- Closes the underside of a round cargo-release head, stops its four hooks when they have swung open, and gives their springs a floor.
- Datum: the head's vertical axis and the base's flat underside, z = 0.
- Base: four M2.5 threads, 4.6 mm deep, 10.5 mm from the axis at 0, 90, 180 and 270 degrees.
- Hooks: hardened steel, 7 mm wide, pivoted 18.5 mm from the axis and 5 mm above z = 0, at 45, 135, 225 and 315 degrees. They must stop after 100 degrees; just below z = 0 their inner side is then 13.6 mm from the axis.
- Spring feet press on z = 0, 11.6 mm out along each hook and 5.4 mm beside its middle.
- Load: light springs flip the empty hooks against the stop at every drop.
- Rope loops fall past and must find nothing to catch on.
- Wet with rain and crop spray.
- 500 a year.

Hardened hooks knock against this part in the wet, so it is stainless 304. Everything it does lies in one flat outline, which a laser cuts without tooling; only the countersunk holes follow.

The disc is 31 mm across and 2.28 mm thick. Four notches have their floors 13.6 mm from the axis, where the hooks must stop. They are 8.2 mm wide, which leaves 0.6 mm on each side of a 7 mm hook. Between and behind the notches the disc stays whole, so the spring feet, 12.8 mm from the axis, stand on solid metal.

The four M2.5 screws are countersunk from below. Their cones go 1.35 mm deep and leave 0.9 mm of straight hole under the heads, so the underside is flush and a falling loop slides past. Tumbling takes the laser's burr off the edges, and passivation follows.

CAD program (build123d, mm):

```python
"""Bottom plate. Closes the base, takes the feet of the hook springs, and stops the open hooks in its notches.

Here z = 0 is the plate's own underside; its top, at z = 2.28, lies against the base's underside, which is the brief's z = 0.
"""

import math
from build123d import *

BOTTOM_D, BOTTOM_T, BOTTOM_STOP = 31, 2.28, 13.6
BOTTOM_SCREW_R = 10.5
HOOK_W = 7
CLEAR = {2: 2.4, 2.5: 2.9, 3: 3.4}
SINK = 2.24  # ISO 10642 head, in screw diameters
HANGING = (Align.CENTER, Align.CENTER, Align.MAX)


def polar(r, angle):
    return r * math.cos(math.radians(angle)), r * math.sin(math.radians(angle))


def toward(point, way):
    """A place whose z axis points along way."""
    return Plane(point, z_dir=way).location


def bore(d, depth):
    """A flat-bottomed hole down from the current places."""
    Cylinder(d / 2, depth, align=HANGING, mode=Mode.SUBTRACT)


def countersunk(d, depth):
    bore(CLEAR[d], depth)
    Cone(CLEAR[d] / 2, SINK * d / 2, (SINK * d - CLEAR[d]) / 2, align=HANGING, mode=Mode.SUBTRACT)


BOTTOM_SCREWS = [polar(BOTTOM_SCREW_R, a) for a in (0, 90, 180, 270)]


def bottom_flat():
    with BuildSketch() as flat:
        Circle(BOTTOM_D / 2)
        with PolarLocations(BOTTOM_STOP + 3, 4, 45):
            RectangleRounded(6, HOOK_W + 1.2, 0.5, mode=Mode.SUBTRACT)
    return flat.sketch


with BuildPart() as plate:
    with BuildSketch():
        add(bottom_flat())
    extrude(amount=BOTTOM_T)
    with Locations(*[toward((x, y, 0), (0, 0, -1)) for x, y in BOTTOM_SCREWS]):
        countersunk(2.5, BOTTOM_T)

result = plate.part
```
